Job: hold a 7 g stack of circuit boards on a flat carrier worn by a walking insect, and let us take the stack off again without disturbing the carrier.

All positions are from the middle of the lowest board, x forward and y left. The carrier's flat top reaches from x = −10 to 10 and from y = −9.5 to 7.5. On the board's underside, solder joints stand up to 1 mm proud. The nearest ones ahead fill 1 mm holes centred at x = 10.16, and their solder pads, about 1.7 mm across, begin at x = 9.31; rows of holes along both sides begin at y = ±7.17. Neither may be covered or pressed. Use is dry, indoors and out. Jolts can reach ten times the stack's weight. We need 20 a year.

Two flat faces, a light load and a joint that must come apart again call for double-sided foam tape. Screws would add weight, and glue would make the joint permanent.

Thickness comes from the solder: 1.2 mm keeps joints that stand 1 mm proud off the carrier. Length comes from the joints ahead. At 19 mm the patch would end at x = 9.5, still on the carrier but about 0.19 mm over their pads. So it is 18 mm long: it ends at x = 9, 0.31 mm short of them. At 13 mm wide it stays 0.67 mm inside the side rows and 1 mm inside the carrier's left edge.

At 18 mm long, that leaves nearly 234 mm² of adhesive. A jolt of ten times 7 g is 0.7 N, or 0.7 / 234 = 0.003 MPa, so the bond is barely loaded. A thin nylon thread drawn through the foam frees the stack; a metal wire could short the solder joints, which the stack's own cell keeps live.

The patch is laser-cut from sheet, with 0.5 mm corner radii so that no sharp corner starts to peel.

The part in FreeCAD (millimetres):

```python
"""Mount tape."""

import FreeCAD as App
import Part
from FreeCAD import Vector

TAPE_R = 0.5
MOUNT_TAPE = (18, 13, 1.2)  # short enough to clear the pads ahead, thick enough to clear the solder tails


def tape(length, width, thickness):
    patch = Part.makeBox(length, width, thickness, Vector(-length / 2, -width / 2, 0))
    corners = [
        e for e in patch.Edges
        if e.BoundBox.ZLength > thickness / 2
    ]
    return patch.makeFillet(TAPE_R, corners)


result = tape(*MOUNT_TAPE)
Part.show(result)
```
